- One of two side members of a driverless trolley carrier; 60 a year. x = 0 is the tower's back, z = 0 the floor; the inner face is 172 mm from the centre line.
- 25 mm axles at (300, 160), (900, 160) and (1180, 60), each flange with three M6 on a 42 mm circle.
- Drive plate above, underside z = 252, x = −248 to −4.
- Scanner plate under the front end, top at z = 114.5, reaching back to x = −106. A castor swivels below it.
- Lift bridge at x = 755: tongue 30 wide, underside z = 130; M8 at ±32 and ±60, z = 138.
- Tail frame rests at z = 191.9; M5 at x = 1242 and 1276.
- Lowered deck tubes reach z = 160. Its end plate, x = 1195 to 1199, reaches z = 114.
- Keys must reach screws at (260, 68) and (860, 68).
- Clip for the lift's cable, on the right rail's inner face: M4 at (489.5, 122).
- Bending up to 0.95 kN m near x = 300, and 0.72 kN m at x = 755. Sills are 10 mm.
- Fingers must not reach the lift through it.

Everything this rail carries meets it in one plane, so a single laser-cut profile of 9.53 mm S355 does the job without folds. Between the axles it runs from z = 25 to 150: clear of sills, and 10 mm under the deck's tubes. Between the axles the weakest section is at the bridge's notch, where 105 mm remain: 9.53 × 105² / 6 = 17,500 mm³, and 0.72 kN m makes 41 MPa. Beside the front key port, at x = 245, about 22,100 mm³ remain, and 0.95 kN m makes 43 MPa. The dip behind the last axle leaves only 85 mm, but it carries nothing but the tail.

The front rises in a gooseneck over scanner plate and castor to meet the drive plate at 252. Two ears reach z = 190 round the upper axles, where there are no deck tubes. Near the tail the edge dips to 110 under the deck's end plate, then rises to carry the tail frame. An open notch takes the bridge's tongue from above.

The only large openings are two 36 mm key ports. A finger passes them, so they must be shut with rubber plugs once the screws are in; otherwise the web stays closed against fingers. Welding moves the bores, so they are reamed afterwards in a jig that pilots in the opposite rail.

CAD program (CadQuery, mm):

```python
"""Chassis rail."""

from math import asin, cos, degrees, radians, sin
import cadquery as cq

T5 = 4.76
T6 = 6.35
T10 = 9.53
T16 = 15.88
PITCH = {3: 0.5, 4: 0.7, 5: 0.8, 6: 1, 8: 1.25, 10: 1.5, 12: 1.75}
CLEAR = {3: 3.4, 4: 4.5, 5: 5.5, 6: 6.6, 8: 9, 10: 11, 12: 13}
BACK_X = -4
DECK_Z = 203
DECK_UNDER = DECK_Z - T5
STROKE = 80
APRON_H, TAIL_FRAME_Z = STROKE + 4, DECK_UNDER - T6
FLOOR_GAP = 25
RAIL_TOP = 150
RAIL_END_X = 1290
SHELF_END_X, RISER_X, RISER_SCREW_X, KEY_PORT_D = 1192, 1228, (1242, 1276), 36
OUTRIGGER_Z, PLATE_Z = 105, 252
BOGIE_X = 1180
BOGIE_Z = 60
AXLE_D = 25
STUB_PCD = 42
SHAFT_X = (300, 900)
SHAFT_Z = 160
ARM = 100
SWING = degrees(asin(STROKE / 2 / ARM))
ARM_RUN = ARM * cos(radians(SWING))
PIN_X, PIN_Z = [x - STROKE / 2 for x in SHAFT_X], SHAFT_Z - ARM_RUN
TRUNNION_X = 755
BRIDGE_Z = 130
BRIDGE_TONGUE = 30
BRIDGE_SCREW_X = (-60, -32, 32, 60)
CLIP_EAR = 9
SERVO_CABLE = 9
LIFT_CLIP_AT = (476, 122)


def clip_ear(d):
    """From a cable to the screw of its clip."""
    return d / 2 + CLIP_EAR


def circle_of(pcd, count, start=0):
    return [(pcd / 2 * cos(radians(start + 360 * k / count)), pcd / 2 * sin(radians(start + 360 * k / count))) for k in range(count)]


def tapped(d, depth, place):
    """A blind thread going down along -y from place, with the tap drill's run-out and point."""
    core, run_out = round(d - PITCH[d], 1), 3 * PITCH[d]
    return (
        cq.Workplane("XY", origin=place)
        .polyline([
            (0, 0),
            (0, -depth - run_out - 0.3 * core),
            (core / 2, -depth - run_out),
            (core / 2, -depth),
            (d / 2, -depth),
            (d / 2, 0),
        ])
        .close()
        .revolve(360, (0, 0), (0, 1))
    )


AXLES = [(x, SHAFT_Z) for x in SHAFT_X] + [(BOGIE_X, BOGIE_Z)]
STUB_HOLES = circle_of(STUB_PCD, 3, 30)
BRIDGE_SCREW_Z = BRIDGE_Z + T16 / 2
RAIL_STEP_X = -100


def make_chassis_rail():
    """Drawn in (x, z), with its thickness along the program's z: a gooseneck under the tower, an ear for each upper axle, and a riser for the tail. It has no windows but the key ports: it shuts the lift in when the deck rises."""
    nose_z, dip_z = OUTRIGGER_Z + T10, DECK_UNDER - APRON_H - 4
    ears = [p for x in SHAFT_X[::-1] for p in ((x + 55, RAIL_TOP), (x + 28, SHAFT_Z + 30), (x - 28, SHAFT_Z + 30), (x - 55, RAIL_TOP))]
    riser = [(RISER_X, FLOOR_GAP), (RAIL_END_X, BOGIE_Z), (RAIL_END_X, TAIL_FRAME_Z), (RISER_X, TAIL_FRAME_Z), (SHELF_END_X + 14, dip_z), (SHELF_END_X, dip_z), (SHELF_END_X, RAIL_TOP)]
    rail = (
        cq.Workplane("XY")
        .polyline([(-225, PLATE_Z), (-225, nose_z), (RAIL_STEP_X, nose_z), (RAIL_STEP_X, 70), (-45, FLOOR_GAP), *riser, *ears,
                   (10, RAIL_TOP), (BACK_X - 2, RAIL_TOP + 16), (BACK_X - 2, PLATE_Z)])
        .close()
        .extrude(T10)
        .edges("|Z")
        .fillet(5)
    )
    # the bridge's tongue lies in this notch
    notch = (
        cq.Workplane("XY")
        .box(BRIDGE_TONGUE + 0.4, RAIL_TOP, T10, centered=(True, False, False))
        .translate((TRUNNION_X, BRIDGE_Z, 0))
    )
    rail = (
        rail.cut(notch)
        .faces(">Z")
        .workplane(origin=(0, 0, 0))
        .pushPoints([(x, PIN_Z) for x in PIN_X])  # a key reaches the shoulder screws here
        .hole(KEY_PORT_D)
        .pushPoints(AXLES)
        .hole(AXLE_D)
        .pushPoints([(x + u, z + v) for x, z in AXLES for u, v in STUB_HOLES])
        .hole(6)
        .pushPoints([(TRUNNION_X + u, BRIDGE_SCREW_Z) for u in BRIDGE_SCREW_X])
        .hole(CLEAR[8])
        .pushPoints([(LIFT_CLIP_AT[0] + clip_ear(SERVO_CABLE), LIFT_CLIP_AT[1])])
        .hole(4)
    )
    for x in RISER_SCREW_X:
        rail = rail.cut(tapped(5, 12, (x, TAIL_FRAME_Z, T10 / 2)))
    return rail


result = make_chassis_rail()
```
